Vapour from samples condenses on anything cool, so the tubes and valve that carry it stand inside a heated box. The box's walls are a length of aluminium rectangular tube, 80 × 100 mm outside with 3 mm walls, standing on end and held at up to 250 °C. Design what closes its upper end.

It must take its heat from the walls and stay close to their temperature, and be fixed for good, because box and closure are lifted off as one for service. Flat insulating mats lie against the outside of all four walls, so nothing may stand out past the tube's outline. Another soft mat lies on top; keep within 4 mm above the tube's end. The closure carries only that mat. 500 a year.

The closure gets its heat mostly by conduction from the walls, so it should be aluminium and joined all round. A 3 mm plate of 6061, welded to the tube, does both. Equal thickness in plate and wall also helps the weld, since neither melts away first.

The plate is 77 × 97 mm, 1.5 mm inside the tube's outline on every side. It thus rests on half of the wall's thickness, and the other half is a ledge for the weld bead. The bead stays within the outline, where the side mats can lie flat. A plate of the full 80 × 100 mm would put it outside.

The 1 mm corner radii take off the sharp points. There are no holes or bends, so the laser makes the whole part. At 3 mm it stays under the 4 mm limit.

CAD program (build123d, mm):

```python
"""Liner roof, the plate that closes the tube. It is drawn where it stands in the product: the tube's upper end is at z = 477."""

from build123d import *

PLATE = 3
BLOCK_Z = (376, 436)
LINER_X = (105, 185)
LINER_Y = (195, 295)
LINER_Z = (BLOCK_Z[0], 477)


def outline(points, r=0, plane=Plane.XY):
    with BuildSketch(plane) as shape:
        Polygon(*points, align=None)
        if r:
            fillet(shape.vertices(), r)
    return shape.sketch


def oblong(x, y, r=0, plane=Plane.XY):
    return outline([(x[0], y[0]), (x[1], y[0]), (x[1], y[1]), (x[0], y[1])], r, plane)


def level(z):
    return Plane.XY.offset(z)


with BuildPart() as p:
    extrude(oblong(*[(low + 1.5, high - 1.5) for low, high in (LINER_X, LINER_Y)], 1, level(LINER_Z[1])), PLATE)

result = p.part
```
